- Seat for a small fuse hatch in the floor of a mains-powered unit. The hatch must end flush with the floor outside and be earthed when closed.
- Datum: centre of the floor opening, which is 40 mm across and 50 mm long. The floor is 1.5 mm steel.
- Two M3 studs rise inside from the floor at ±32 mm along the length.
- The hatch is a steel plate 39 × 49 × 1.5 mm, held from outside by two M3 screws at ±20 mm along the length.
- An insulating film, 30 mm across and 26 mm long, is stuck inside the hatch and must pass. Two 5 × 20 fuses, 14 mm apart, are changed through the same space.
- Spacers limit the width to 21 mm either side of centre.
- The screws are undone many times over the unit's life. 1,500 a year.

If the frame lies on the inside of the floor and the hatch has the floor's thickness, the hatch ends flush without any fold. So the frame is a flat plate, 40 × 76 × 1.5 mm, punched from galvanised steel. Bare metal against metal, clamped by screws and studs, makes the earth path.

- **Length:** 13 mm laps the floor at each end, room for a 4 mm hole over each stud.
- **Window:** 32 mm across and 28 mm long, 1 mm clear of the film all round. It still leaves a ledge of 3.5 mm behind the hatch's long edges.
- **Threads:** 1.5 mm of sheet holds only three turns of M3. Two drawn collars bring the thread to 2.8 mm, more than five turns. They point inwards, so the hatch seats flat.

The model, in OpenSCAD:

```openscad
// Hatch frame.

$fn = 96;

SHEET = 1.5;
M3 = 3;
STUD_CLEAR = 4;
COLLAR = 1.3;
HATCH = [40, 50];
HATCH_PITCH = 40;
// the hatch's seat
FRAME = [HATCH[0], 76];
FRAME_WINDOW = [32, 28];
FRAME_PITCH = 64;

eps = 0.01;

module pattern(dy) {
    for (y = [-dy / 2, dy / 2])
        translate([0, y, 0]) children();
}

module hole(d, depth = SHEET) {
    translate([0, 0, -eps]) cylinder(d = d, h = depth + 2 * eps);
}

module window(size, depth = SHEET) {
    translate([-size[0] / 2, -size[1] / 2, -eps])
        cube([size[0], size[1], depth + 2 * eps]);
}

module frame() {
    difference() {
        union() {
            translate([-FRAME[0] / 2, -FRAME[1] / 2, 0])
                cube([FRAME[0], FRAME[1], SHEET]);
            // Tapped collars, drawn inward.
            pattern(HATCH_PITCH) cylinder(d = M3 + SHEET, h = SHEET + COLLAR);
        }
        window(FRAME_WINDOW);
        pattern(FRAME_PITCH) hole(STUD_CLEAR);
        pattern(HATCH_PITCH) hole(M3, SHEET + COLLAR);
    }
}

frame();
```
